Roof of a free-standing control cabinet beside a stone router. It closes the top and forms the upper side of the door frame.

Datum: the roof's top face z = 0, the cabinet's middle x = 0, y = 0.

- Walls: a folded shell, 516 mm wide in x and 1020 mm deep in y, outer corner radius 5.5 mm. Its upper edge lies at z = -1.5 mm and is welded to the roof.
- Door side, x = -258 mm: the shell has only a return 45 mm wide at each corner, with 930 mm open between them.
- The door's foam seal presses on the frame in a band from 32 to 44 mm below the top, in the plane of the returns.
- Wet, dusty workshop; hands reach the upper edge.
- Nothing stands on the roof.
- Number needed: 200 a year.

Nothing loads the roof, so 1.5 mm DC01 is enough, and it fits the given height exactly. It is laser-cut, and once folded it measures 516 x 1020 mm with 5.5 mm corners, flush with the shell for the weld.

On the door side the sheet is cut back and folded down into a lip, so roof and frame are one piece and no seam lies over the door. The lip is 45 mm high, like the shell's returns. The seal's band ends at 44 mm, so it bears on metal over its full width.

The bend has a 4 mm inner radius, which brings the lip's outer face level with the returns. The lip is 926 mm long and leaves 2 mm at each end, so it slips between the returns when the roof is set on; those gaps are then welded shut.

The upper edge is broken 0.3 mm by hand. The lip's lower edge is the top of the door opening, where hands reach in, and the laser leaves it sharp, so it is broken 0.3 mm on both faces too, before the roof is welded on. The lip stays flat down to 44.7 mm, still 0.7 mm past the seal's band. The roof is welded to the shell, and the two are powder coated together.

CAD program (OpenSCAD, mm):

```openscad
// Cabinet lid. The roof; its lip completes the door frame.
//
// Drawn upside down: the top face lies on z = 0, and the sheet's thickness and the lip point to +z. The door side is at -x.

$fn = 96;

EDGE_BREAK = 0.3;  // on cut edges that a hand meets
COVER_T = 1.5;
CAB_W = 516;
CAB_D = 1020;
CAB_R = 4;
CAB_FRAME = 45;

t = COVER_T;
r = CAB_R + COVER_T;
lip = CAB_D - 2 * CAB_FRAME - 1;
eps = 0.01;

// Points on an arc about the bend's axis, in the lip's section
function bend(radius, from, to, steps = 24) =
    [for (i = [0 : steps])
        let (a = from + (to - from) * i / steps)
        [r - CAB_W / 2 + radius * cos(a), r + radius * sin(a)]];

// Rounded sheet with its lower outer edge broken
module sheet() {
    hull()
        for (x = [-1, 1], y = [-1, 1])
            translate([x * (CAB_W / 2 - r), y * (CAB_D / 2 - r), 0]) {
                cylinder(h = EDGE_BREAK, r1 = r - EDGE_BREAK, r2 = r);
                translate([0, 0, EDGE_BREAK])
                    cylinder(h = t - EDGE_BREAK, r = r);
            }
}

// Room for the lip's bend; the notch's ends are broken at the bottom
module notch() {
    w = (lip + 1) / 2;
    flare = w + EDGE_BREAK + eps;
    translate([-CAB_W / 2 - eps, 0, 0])
        rotate([90, 0, 90])
            linear_extrude(r + eps)
                polygon([
                    [-flare, -eps], [flare, -eps],
                    [w, EDGE_BREAK], [w, t + eps],
                    [-w, t + eps], [-w, EDGE_BREAK]
                ]);
}

// Lip bent up from the sheet's edge
module flange(width) {
    x = -CAB_W / 2;
    root = x + r + 1;  // runs into the sheet
    rotate([90, 0, 0])
        linear_extrude(width, center = true)
            polygon(concat(
                [[root, 0]],
                bend(r, 270, 180),
                // the top of the door opening
                [
                    [x, CAB_FRAME - EDGE_BREAK],
                    [x + EDGE_BREAK, CAB_FRAME],
                    [x + t - EDGE_BREAK, CAB_FRAME],
                    [x + t, CAB_FRAME - EDGE_BREAK]
                ],
                bend(CAB_R, 180, 270),
                [[root, t]]
            ));
}

union() {
    difference() {
        sheet();
        notch();
    }
    flange(lip - 3);
}
```
